Ten trial prosthetic legs a year need a part that joins toe and heel blocks to a wooden foot and lets both flex and spring back at every step, on dusty floors. From the foot's middle (x toward the heel, y outward), the foot block is 50 mm wide and flat to x = ±24, then rises 1 mm to ±39, with screw pilots at x = ±20, y = −15 and 3; the toe block's underside curves up from −107 at 165 mm radius, with pilots 3° and 9° along it, and the heel block, which starts at 44, follows a curve from 41 at 62 mm radius, with pilots at 11°, all at y = ±12. Foot and toe take 3.5 mm wood screws, the heel 3 mm ones. The toe turns 11° and the heel 4° before blocks meet, measured on the part's chord from x = ±39, and its tips turn half as much again; a bolt at the centre needs a 24 mm key opening, and an arc at x = 8 to 20, y = 10 to 15 dips 1.5 mm below the foot. Room: 260 × 80 mm.

The part is hinge and spring in one, so it must bend at every step without cracking. Polypropylene is known for that, and a sheet of it needs no mould.

It is 3 mm thick. The heel is the harder case: its end turns about 6° over some 20 mm, which strains the surface by 0.8 %. The toe turns further, but over about 80 mm. The foot's ramps let the sheet bend along a length and not round an edge.

The outline is laser-cut, about 235 mm long and 68 mm at its widest, so it stands out beyond the 50 mm blocks and steadies the foot sideways. The ends are bent hot to the blocks' curves, 17° at the toe and 36° at the heel, so that they lie on the wood unstressed.

A 24 mm hole lets the key in, and a slot beside it clears the arc. Ten countersunk holes take the wood screws with their heads flush with the underside, so that the tread lies flat over them.

The tread is 2 mm of ribbed rubber under the whole sole, its ribs across the foot. Bare polypropylene would be too slippery for dusty floors: smooth, it has a friction coefficient of about 0.3, and less on dust, where about 0.5 is commonly asked for. Rubber has about 0.7 on a clean, dry floor, and its ribs leave room for dust. Dust still lowers its grip, so before anyone walks on it, the first foot is loaded with 10 kg on a dusty floor and must not slide under a pull of 5 kg.

The rubber is stuck on once the screws are in, with an adhesive made for polypropylene that stays flexible, and the key hole and the slot are left open. It adds about 30 g, and 2 mm of height that the leg's tube is trimmed for. To reach the screws again, it has to be peeled off and replaced.

The part in CadQuery (millimetres):

```python
"""Sole. One polypropylene leaf that is the hinge and the spring of both toe and heel; at their stops it is strained by under 0.9 %.

Its tread, 2 mm of ribbed rubber, is a separate sheet that is stuck on underneath once the screws are in.
"""

from math import cos, radians, sin, sqrt
import cadquery as cq

FOOT_W = 50
FOOT_H = 53
SOLE_T, SOLE_TOE_X, SOLE_TOE_R, SOLE_TOE_ANGLE, SOLE_HEEL_X, SOLE_HEEL_R, SOLE_HEEL_ANGLE = 3, -107, 165, 17, 41, 62, 36
SOLE_INNER, SOLE_OUTER = [(-160, -30), (-40, -35), (82, -28)], [(-160, 23), (-40, 33), (82, 27)]  # its long edges, x and y
SOLE_CORNER, SOLE_HOLE_AT, SOLE_HOLE_D = 3, (-3, -30), 3
SOLE_SCREW_X, SOLE_SCREW_YS, BLOCK_SCREW_Y, TOE_SCREW_ANGLES, HEEL_SCREW_ANGLE = 20, (-15, 3), 12, (3, 9), 11
KEY_HOLE_D = 24  # reaches the foot bolt
PIVOT_X = -44.5
PIVOT_Z = 33
KNUCKLE_W = 29.6
HOOK_TIP_X = 28
GUARD_T, GUARD_PLAY = 4.6, 0.7  # the guard is the ankle's arc that dips into the sole: its thickness and its play
HEEL_SCREW, FOOT_SCREW = (3, 12), (3.5, 20)
CLEAR = {3: 3.2, 3.5: 3.7}


def polar(r, angle, about=(0, 0)):
    return (about[0] + r * cos(radians(angle)), about[1] + r * sin(radians(angle)))


def under_sole(x, r=0, angle=0):
    """Looks down from the sole's underside, at an angle along one of its upturned ends."""
    out = cq.Vector(sin(radians(angle)), 0, -cos(radians(angle)))
    return cq.Plane(cq.Vector(x, 0, r) + out * (r + SOLE_T), (0, 1, 0), out)


def screw_holes(body, plane, ys, screw, depth):
    """Countersunk clearance holes for wood screws."""
    return (
        body.copyWorkplane(cq.Workplane(plane))
        .pushPoints([(y, 0) for y in ys])
        .cskHole(CLEAR[screw[0]], 2 * screw[0], 90, depth)
    )


GUARD_Y = KNUCKLE_W / 2 - GUARD_T


def sole_opening():
    """For the foot bolt's key, and beside it for the guard's end."""
    guard_x = PIVOT_X + sqrt((HOOK_TIP_X - PIVOT_X + 2 * GUARD_PLAY) ** 2 - PIVOT_Z**2)
    slot = (
        cq.Workplane("XY")
        .box(guard_x, GUARD_T + 2 * GUARD_PLAY, SOLE_T, centered=(False, True, False))
        .edges("|Z")
        .fillet(1)
        .translate((0, GUARD_Y + GUARD_T / 2, -SOLE_T))
    )
    return cq.Workplane("XY").circle(KEY_HOLE_D / 2).extrude(-SOLE_T).union(slot)


def toe(t, share):
    return polar(SOLE_TOE_R + t, -90 - share * SOLE_TOE_ANGLE, (SOLE_TOE_X, SOLE_TOE_R))


def heel(t, share):
    return polar(SOLE_HEEL_R + t, -90 + share * SOLE_HEEL_ANGLE, (SOLE_HEEL_X, SOLE_HEEL_R))


side = (
    cq.Workplane("XZ")
    .moveTo(SOLE_TOE_X, 0)
    .lineTo(SOLE_HEEL_X, 0)
    .threePointArc(heel(0, 0.5), heel(0, 1))
    .lineTo(*heel(SOLE_T, 1))
    .threePointArc(heel(SOLE_T, 0.5), (SOLE_HEEL_X, -SOLE_T))
    .lineTo(SOLE_TOE_X, -SOLE_T)
    .threePointArc(toe(SOLE_T, 0.5), toe(SOLE_T, 1))
    .lineTo(*toe(0, 1))
    .threePointArc(toe(0, 0.5), (SOLE_TOE_X, 0))
    .close()
    .extrude(FOOT_W, both=True)
)
outline = (
    cq.Workplane("XY")
    .moveTo(*SOLE_INNER[0])
    .threePointArc(SOLE_INNER[1], SOLE_INNER[2])
    .lineTo(*SOLE_OUTER[2])
    .threePointArc(SOLE_OUTER[1], SOLE_OUTER[0])
    .close()
    .extrude(FOOT_H, both=True)
)
sole = (
    side.intersect(outline)
    .edges()
    .filter(lambda e: e.Length() < 1.1 * SOLE_T and not SOLE_TOE_X - 1 < e.Center().x < SOLE_HEEL_X + 1)
    .fillet(SOLE_CORNER)
    .cut(sole_opening())
    .cut(cq.Workplane("XY").moveTo(*SOLE_HOLE_AT).circle(SOLE_HOLE_D / 2).extrude(-SOLE_T))
)

block_ys = (-BLOCK_SCREW_Y, BLOCK_SCREW_Y)
for x in (-SOLE_SCREW_X, SOLE_SCREW_X):
    sole = screw_holes(sole, under_sole(x), SOLE_SCREW_YS, FOOT_SCREW, SOLE_T + 1)
for a in TOE_SCREW_ANGLES:
    sole = screw_holes(sole, under_sole(SOLE_TOE_X, SOLE_TOE_R, -a), block_ys, FOOT_SCREW, SOLE_T + 1)
sole = screw_holes(sole, under_sole(SOLE_HEEL_X, SOLE_HEEL_R, HEEL_SCREW_ANGLE), block_ys, HEEL_SCREW, SOLE_T + 1)

result = sole
```
